- Closes the service opening at the root of a robot's cast aluminium upper arm, and continues the arm's curved skin.
- Datum: centre of the opening's flat face; x across the arm, y away from the elbow, z outward.
- The face's outline is an oval about 390 mm long in y and 300 mm wide. The skin to be continued rises about 60 mm above it.
- Nine M5 threads in the arm, square to the face, at (0, 171), (±90, 139), (±134, 45), (±115, −68) and (±52, −145).
- A foam seal, 1.5 mm thick when free, works at 1.0 mm between the faces.
- A moving cable bundle rises to about z = 35 near the middle. It carries 320 V, so the cover must be earthed through the arm.
- IP67: 10 kPa of water pressure. People may lean on it or knock it.
- 300 a year.

The skin curves both ways and must conduct to earth. Bent sheet can't follow it, and a press or die tool is hard to repay at 300 a year. I sand-cast it in A356 and face the rim.

The wall is 4.5 mm, which leaves the inside hollow for the cables. Walls and screw bosses have 2° of draft.

Water presses the cover onto the arm with about 0.092 m² × 10 kPa = 920 N, so the screws needn't hold against it. Sealing needs an even gap more than force. Round each screw an Ø8.5 stop stands 1 mm proud of the rim: metal meets metal, the foam is squeezed by exactly a third, and the cover is earthed.

The heads are sunk, and bear 6 mm above the arm's face. M5 × 16 screws then reach 10 mm into the arm.

Where the skin meets the face at a shallow angle it would end in a feather edge. The rim is trimmed back to a 1.5 mm land.

The part in build123d (millimetres):

```python
"""Arm root cover."""

import math
from collections import namedtuple
from functools import cache
from build123d import *

WRIST_OFFSET = 160
SEAM_2 = 160
SEAM_3 = 131
SEAM_5 = -71
SEAM_6 = 88
ARM_ROWS = (
    (SEAM_2 + 2, 147, SEAM_2 + 2, -147, 147, 50, 0, 0),
    (169, 147, 178, -156, 150, 50, 0, 0),
    (182, 148, 235, -208, 170, 50, 0, 0),
    (193, 150, 330, -212, 180, 50, 0, 0),
    (200, 153, 388, -120, 171, 50, 2, 2),
    (204, 161, 394, 30, 151, 50, 4, 4),
    (204, 192, 374, 165, 140, 50, 4, 4),
    (201, 330, 346, 330, 121, 50, 4, 4),
    (189, 520, 312, 520, 101, 50, 4, 4),
    (168, 720, 290, 720, 100, 50, 4, 4),
    (153, 870, 269, 870, 103, 50, 4, 4),
    (145, 934, 267, 975, 103, 50, 4, 4),
    (143, 951, 274, 1090, 107, 50, 3, 3),
    (141, 956, 258, 1183, 112, 50, 2, 2),
    (139, 958, 195, 1185, 113, 50, 0, 0),
    (136, 958, 155, 1182, 112, 50, 0, 0),
    (SEAM_3 + 2, 958, SEAM_3 + 2, 1182, 112, 50, 0, 0),
)
HAND_SEAM = WRIST_OFFSET + SEAM_5 - 1
HAND_ROWS = (
    (HAND_SEAM, 70, HAND_SEAM, -70, 70, 50, 0, 0),
    (80, 70, 72, -70, 70, 50, 0, 0),
    (70, 70, 20, -69, 66, 50, 0, 0),
    (62, 71, -58, -66, 63, 50, 6, 6),
    (58, 74, -61, 0, 61, 50, 2, 2),
    (57, 80, -58, 64, 57, 50, 0, 0),
    (57, SEAM_6, -57, SEAM_6, 57, 50, 0, 0),
)
COVER_WALL = 4.5
GASKET = 1
Cover = namedtuple("Cover", "rows start end lip screw length seat spots land lug", defaults=(0, None))
ROOT_COVER = Cover(ARM_ROWS, (366, 150), (300, -195), 9, 5, 16, 6, ((0, 171), (90, 139), (134, 45), (115, -68), (52, -145)), 1.5)
WRIST_CAP = Cover(HAND_ROWS, (62, -58), (-59, 46), 0, 3, 10, 4, ((0, 73), (55, 16)))
CAP_WINDOW = 95
PITCH = {3: 0.5, 4: 0.7, 5: 0.8, 6: 1, 8: 1.25, 10: 1.5, 12: 1.75}
CLEARANCE = {3: 3.4, 4: 4.5, 5: 5.5, 6: 6.6, 8: 9, 10: 11, 12: 13.5}
HEAD = {3: 5.5, 4: 7, 5: 8.5, 6: 10, 8: 13, 10: 16, 12: 18}
COUNTERBORE = {3: 6.5, 4: 8, 5: 10, 6: 11, 8: 15, 10: 18, 12: 20}
LEAD_IN = 0.5
Holes = namedtuple("Holes", "what plane spots kind d depth sink point fine", defaults=(0, 140, 0))
Bore = namedtuple("Bore", "what plane steps")


def polar(radius, angle):
    return radius * math.cos(math.radians(angle)), radius * math.sin(math.radians(angle))


def front(z, plane=Plane.XY):
    return plane.offset(z)


def chamfered(profile):
    """The corners (diameter, z) of a turned profile, in which a third number asks for a chamfer."""
    corners = []
    for before, corner, after in zip(profile[-1:] + profile[:-1], profile, profile[1:] + profile[:1]):
        for d, z, *_ in (before, after) if len(corner) > 2 else ():
            share = corner[2] / math.hypot((d - corner[0]) / 2, z - corner[1])
            corners.append((corner[0] + (d - corner[0]) * share, corner[1] + (z - corner[1]) * share))
        if len(corner) == 2:
            corners.append(corner)
    return corners


def half_section(profile):
    return Face(Wire.make_polygon([(d / 2, 0, z) for d, z in chamfered(profile)]))


def round_body(profile, plane=Plane.XY):
    return plane.location * Solid.revolve(half_section(profile), 360, Axis.Z)


def ring_profile(outside, bore, z0, z1, *chamfer):
    return [(d, z, *chamfer) for d, z in ((bore, z0), (outside, z0), (outside, z1), (bore, z1))]


def pitch_of(holes):
    return holes.fine or PITCH.get(holes.d, 0)


def drilled_depth(holes):
    """How deep the drill's full diameter goes."""
    return holes.depth + {"tap": 2.5 * pitch_of(holes), "ream": 0.5}.get(holes.kind, 0)


def drilled_size(holes):
    return round(holes.d - {"tap": pitch_of(holes), "ream": 0.2}.get(holes.kind, 0) + 0.001, 1)


def hole_profile(holes):
    if holes.kind == "flat":
        return ring_profile(holes.d, 0, 0, holes.depth)
    d, core, deep = holes.d, drilled_size(holes), drilled_depth(holes)
    mouth = [(0, 1), (holes.sink + 2, 1), (d, (d - holes.sink) / 2)] if holes.sink else [(0, 1), (d, 1)]
    step = [(d, -holes.depth), (core, -holes.depth)] if deep > holes.depth else []
    return [*mouth, *step, (core, -deep), (0, -deep - core / 2 / math.tan(math.radians(holes.point / 2)))]


def places(holes, lift=0):
    return [holes.plane.location * Pos(x, y, lift) for x, y in holes.spots]


def bore_profile(bore):
    profile, top = [(0, 1)], 1
    for d, depth, fits in bore.steps:
        profile += [(d + 2 * LEAD_IN, top), (d + 2 * LEAD_IN, min(top, 0)), (d, min(top, 0) - LEAD_IN)][top < 0:] if fits else [(d, top)]
        profile.append((d, top := -depth))
    return [*profile, (0, top)]


def cut(*features):
    """Takes holes and bores out of the part that is being built."""
    tools = []
    for feature in features:
        if isinstance(feature, Bore):
            tools.append(round_body(bore_profile(feature), feature.plane))
        else:
            tool = round_body(hole_profile(feature))
            tools += [at * tool for at in places(feature)]
    if tools:
        add(tools, mode=Mode.SUBTRACT)


HALF = 12  # spans in each half of a section


def faired(rows):
    """Sections along the cubic spline that the rows guide, from the first row to the last."""
    steps = [math.sqrt(math.dist(a[:2], b[:2]) + 2 * math.dist(a[2:4], b[2:4])) for a, b in zip(rows, rows[1:])]
    knots = [0] * 4 + [sum(steps[:k]) / sum(steps) for k in range(2, len(rows) - 2)] + [1] * 4
    count, sections = 2 * len(rows) + 6, []
    for t in (i / (count - 1) for i in range(count)):
        k = min(max(j for j, knot in enumerate(knots) if knot <= t), len(rows) - 1)
        near = list(rows[k - 3:k + 1])
        for level in (1, 2, 3):
            for j in range(3, level - 1, -1):
                share = (t - knots[j + k - 3]) / (knots[j + k + 1 - level] - knots[j + k - 3])
                near[j] = [u + (v - u) * share for u, v in zip(near[j - 1], near[j])]
        sections.append(near[3])
    return sections


def section_points(row):
    y0, z0, y1, z1, half, widest, inner_full, outer_full = row
    inner, outer, points = Vector(0, y0, z0), Vector(0, y1, z1), []
    for k in range(2 * HALF):
        c, s = polar(1, 180 * k / HALF)
        swell = 1 + (inner_full * (1 + c) + outer_full * (1 - c)) / 200 * (2 * s * c) ** 2
        points.append(inner + (outer - inner) * (0.5 - 0.5 * c * swell + (widest / 100 - 0.5) * s * s) + Vector(half * s * swell, 0, 0))
    return points


def inset(ring, by, slopes=None):
    """A flat ring of points drawn in by that much; further where the surface through it slopes."""
    middle, normal = (ring[0] + ring[HALF]) / 2, (ring[HALF] - ring[0]).cross(Vector(1, 0, 0))
    moved = []
    for k, point in enumerate(ring):
        along = ring[(k + 1) % len(ring)] - ring[k - 1]
        inward = along.cross(normal).normalized()
        lean = max(abs(inward.dot(along.cross(slopes[k]).normalized())), 0.6) if slopes else 1
        moved.append(point + inward * math.copysign(by / lean, inward.dot(middle - point)))
    return moved


def half_curves(ring):
    ends = [Vector((8 * ring[a].X - ring[b].X) / 6, 0, 0) for a, b in ((1, 2), (HALF - 1, HALF - 2))]
    return [Edge.make_spline([ring[way * k] for k in range(HALF + 1)], [ends[0] * way, ends[1] * -way], parameters=list(range(HALF + 1)), scale=False) for way in (1, -1)]


def through(rings):
    """The smooth solid through rings of points that are symmetric about x = 0."""
    sides = [Shell.make_loft([Wire([curve]) for curve in curves]).face() for curves in zip(*map(half_curves, rings))]
    rim = lambda ring: [min(side.edges(), key=lambda e: min((e.position_at(0.5) - p).length for p in ring[2:HALF - 1] + ring[HALF + 2:-1])) for side in sides]
    return Solid(Shell([*sides, Face(Wire(rim(rings[0]))), Face(Wire(rim(rings[-1])))]))


@cache
def skin(rows, wall=0):
    """A link's outer body, or with a wall the room inside it."""
    rings = [section_points(row) for row in faired(rows)]
    if wall:
        runs = [[b - a for a, b in zip(rings[max(i - 1, 0)], rings[min(i + 1, len(rings) - 1)])] for i in range(len(rings))]
        rings = [inset(ring, wall, run) for ring, run in zip(rings, runs)]
    return through(rings)


def cover_plane(cover):
    (y0, z0), (y1, z1) = cover.start, cover.end
    return Plane((0, (y0 + y1) / 2, (z0 + z1) / 2), (1, 0, 0), (0, z0 - z1, y1 - y0))


def cover_spots(cover):
    return [(x, y) for x, y in cover.spots] + [(-x, y) for x, y in reversed(cover.spots) if x]


@cache
def cover_blank(cover, height=GASKET, wall=0):
    """What lies above that height over the cover's plane, in that plane's coordinates."""
    return skin(cover.rows, wall).transform_shape(cover_plane(cover).forward_transform).split(Plane.XY.offset(height), Keep.TOP)


@cache
def cover_outline(cover, height=GASKET):
    side = max(cover_blank(cover, height).faces().filter_by(Plane.XY)[0].edges(), key=lambda e: e.center().X)
    half = [Vector(p.X, p.Y) for p in side.positions([k / HALF for k in range(HALF + 1)])]
    half = half if half[0].Y > half[-1].Y else half[::-1]
    return half + [Vector(-p.X, p.Y) for p in half[-2:0:-1]]


def cover_rim(cover):
    return cover_outline(cover, GASKET + cover.land)


def window_outline(cover, smaller=0):
    if cover is WRIST_CAP:
        return cap_ring(CAP_WINDOW - 2 * smaller, 0)
    return inset(cover_outline(cover, cover.seat), cover.lip + smaller)


def screw_lobes(cover):
    """The lip swells round each screw."""
    with BuildSketch(mode=Mode.PRIVATE) as lobes:
        for x, y in cover_spots(cover) if cover.lip else ():
            SlotCenterPoint((1.15 * x, 1.15 * y), (x, y), 2.6 * cover.screw + 5)
    return lobes.faces() if cover.lip else []


def cap_ring(diameter, rise):
    """Where a cylinder about axis 6 meets the wrist cap's plane, lifted along that axis."""
    plane, points = cover_plane(WRIST_CAP), []
    for point in map(plane.from_local_coords, cover_outline(WRIST_CAP)):
        x, y = polar(diameter / 2, math.degrees(math.atan2(point.Y, point.X)))
        points.append(plane.to_local_coords(Vector(x, y, plane.origin.Z - (y - plane.origin.Y) * plane.z_dir.Y / plane.z_dir.Z - rise)))
    return points


def cover_holes(cover):
    seat = front(cover.seat)
    return [Holes("screw seats", seat, cover_spots(cover), "flat", COUNTERBORE[cover.screw], 70 if cover.lip else 25),
            Holes("screw holes", seat, cover_spots(cover), "drill", CLEARANCE[cover.screw], cover.seat + 0.5)]


def cover_reliefs(cover):
    """Where a cover is steep, a cast recess takes the feather edge off a screw's seat."""
    size, reliefs = COUNTERBORE[cover.screw], []
    for spot in map(Vector, cover.spots if cover.lip else ()):
        outward = (half_curves(cover_outline(cover))[0].closest_points(spot)[0] - spot).normalized()
        edge, normal = max(cover_blank(cover).find_intersection_points(Axis(spot + outward * (size / 2 + 0.9), (0, 0, 1))), key=lambda hit: hit[0].Z)
        x, y = (round(v, 1) for v in tuple(spot + outward * 3)[:2])
        if normal.Z < 0.55:
            reliefs.append(Holes("reliefs", front(max(math.floor(edge.Z), cover.seat + 1)), sorted({(x, y), (-x, y)}), "flat", size, 40))
    return reliefs


def cover_hollow(cover, below=0):
    """The room under a cover; its wall and its screw bosses have draft."""
    tall, draft = 150, math.tan(math.radians(2))
    with BuildPart(mode=Mode.PRIVATE) as hollow:
        add(through([[p + Vector(0, 0, z) for p in window_outline(cover, z * draft)] for z in (-below - 1, tall)]))
        add(cover_blank(cover, -below, COVER_WALL), mode=Mode.INTERSECT)
        add([Solid.extrude_taper(lobe.translate((0, 0, -below - 1)), Vector(0, 0, tall), -2) for lobe in screw_lobes(cover)], mode=Mode.SUBTRACT)
    return hollow.solid()


def cover_body(cover, stock=0):
    with BuildPart(mode=Mode.PRIVATE) as body:
        add(cover_blank(cover, GASKET - stock))
        if cover.land:
            add(through([[p + Vector(0, 0, z) for p in inset(cover_rim(cover), 0.03 * z)] for z in (-5, 100)]), mode=Mode.INTERSECT)
    return body.part


def add_stops(cover):
    with Locations(*cover_spots(cover)):
        Cylinder(HEAD[cover.screw] / 2, GASKET + 0.5, align=(Align.CENTER, Align.CENTER, Align.MIN))


cover = ROOT_COVER

with BuildPart() as shell:
    add(cover_body(cover))
    add(cover_hollow(cover), mode=Mode.SUBTRACT)
    add_stops(cover)
    cut(*cover_holes(cover), *cover_reliefs(cover))

result = shell.part
```
